- Takes the motion of a toy's crank to the rear leg, and drives the front leg on the way. One each side, 200,000 a year.
- Datum: distances from the toy's middle plane, outward.
- Crank pin: 4 mm, from 15.5 to 24.3, tip tapered to 1.4 mm. It circles at a radius of 4.5 mm, 71 times a minute.
- Front rocker: a plate from 18.8 to 22.2 with a slot 6.6 mm wide, in which the pin's motion must act.
- Rear rocker: a 4.4 mm pin from 18.8 in to 15.6, 77.7 mm from the crank pin, closed by a 6.5 mm screw head.
- The gearbox and crank disc lie inside 15.5.
- The crank is acetal, both rockers are nylon.
- Assembly: the link is already on the rockers when the trunk closes. The crank pin then enters unseen, up to 2.5 mm off.
- Load from a twisted leg: 16 N push or pull (rear), 30 N across the crank end (front).

Blind assembly shapes this link more than strength does. The crank end opens in a funnel 6.8 mm wide and 1.5 mm deep. With a 1.4 mm pin tip it catches (6.8 - 1.4) / 2 = 2.7 mm of error.

Behind the funnel a sleeve of 6.4 mm stands in the front rocker's slot. It holds the link ready for the pin, and later it is the slider that swings the front leg. The front leg's 30 N only squeezes its 1.1 mm wall.

The bar is 4.4 mm wide and 2.8 mm thick. As a pinned strut with moist nylon at 1,000 MPa, it buckles in its plane at π² × 1,000 × 19.9 / 77.7² = 33 N, twice the load. Across its plane it is thinner and relies on the long sleeve and the screw head to guide its ends, which a test must confirm.

The rear eye is 3 mm thick in a gap of 3.2, so the screw can be tightened without clamping it. Moulded nylon runs well dry on the slow acetal crank pin. The rockers are nylon too, and nylon wears and squeaks when it runs dry on itself, so the slot and the rear pin need a dab of plastic-safe grease at assembly. The same piece fits both sides.

The part in FreeCAD (millimetres):

```python
"""Side link. Its sleeve runs in the front rocker's slot, which holds it ready as the trunk closes; its funnel finds the crank pin.

The crank pin's axis is at the origin. z = 0 is the inner face, 15.7 from the toy's middle plane, and z points outward.
"""

import math
import FreeCAD as App
import Part
from FreeCAD import Vector

HIP_HEIGHT = 66
HIP_SPACING = 68
FRONT_HIP, REAR_HIP = (0, HIP_HEIGHT), (HIP_SPACING, HIP_HEIGHT)
RIB = 1.3
RIB_DRAFT = 0.6
PLAY = 0.2  # on the diameter of a running fit
CRANK_REACH = 13
CRANK_BEARING = 165
CRANK_PIN_D = 4
LINK_FACES, LINK_W, LINK_EYE, REAR_ARM, REAR_PIN_D = (15.7, 18.5, 23.5), 4.4, 2, 21.5, 4.4
LINK_SLEEVE_D, LINK_FUNNEL, LINK_FLOAT = 6.4, (6.8, 1.5), 0.1
ROCKER_FACES = (18.8, 22.2, 25.4)


def sin(angle):
    return math.sin(math.radians(angle))


def cos(angle):
    return math.cos(math.radians(angle))


def tan(angle):
    return math.tan(math.radians(angle))


def polar(radius, angle, centre=(0, 0)):
    return centre[0] + radius * cos(angle), centre[1] + radius * sin(angle)


def rod(d, z0, z1, at=(0, 0), draft=0):
    """A round along z, d across at z0, narrowing by draft toward z1."""
    base, length = Vector(*at, z0), z1 - z0
    if draft:
        return Part.makeCone(d / 2, d / 2 - length * tan(draft), length, base)
    return Part.makeCylinder(d / 2, length, base)


CRANK_AT = polar(CRANK_REACH, CRANK_BEARING, FRONT_HIP)
LINK_L = math.sqrt(math.dist(CRANK_AT, REAR_HIP) ** 2 - REAR_ARM ** 2)

(face, sleeve), (mouth, deep), bore = (z - LINK_FACES[0] for z in LINK_FACES[1:]), LINK_FUNNEL, CRANK_PIN_D + PLAY

link = Part.makeBox(LINK_L, LINK_W, face, Vector(0, -LINK_W / 2, 0))
link = link.multiFuse([
    rod(mouth + 2 * RIB, 0, face),
    rod(LINK_SLEEVE_D, face, sleeve, draft=RIB_DRAFT),
    rod(REAR_PIN_D + 2 * LINK_EYE, 0, ROCKER_FACES[0] - LINK_FLOAT - LINK_FACES[0], (LINK_L, 0)),
]).removeSplitter()

link = link.cut(Part.makeCone(mouth / 2, bore / 2, deep))
link = link.cut(rod(bore, deep, sleeve))
link = link.cut(rod(REAR_PIN_D + PLAY, 0, sleeve, (LINK_L, 0)))

result = link.removeSplitter()
Part.show(result)
```
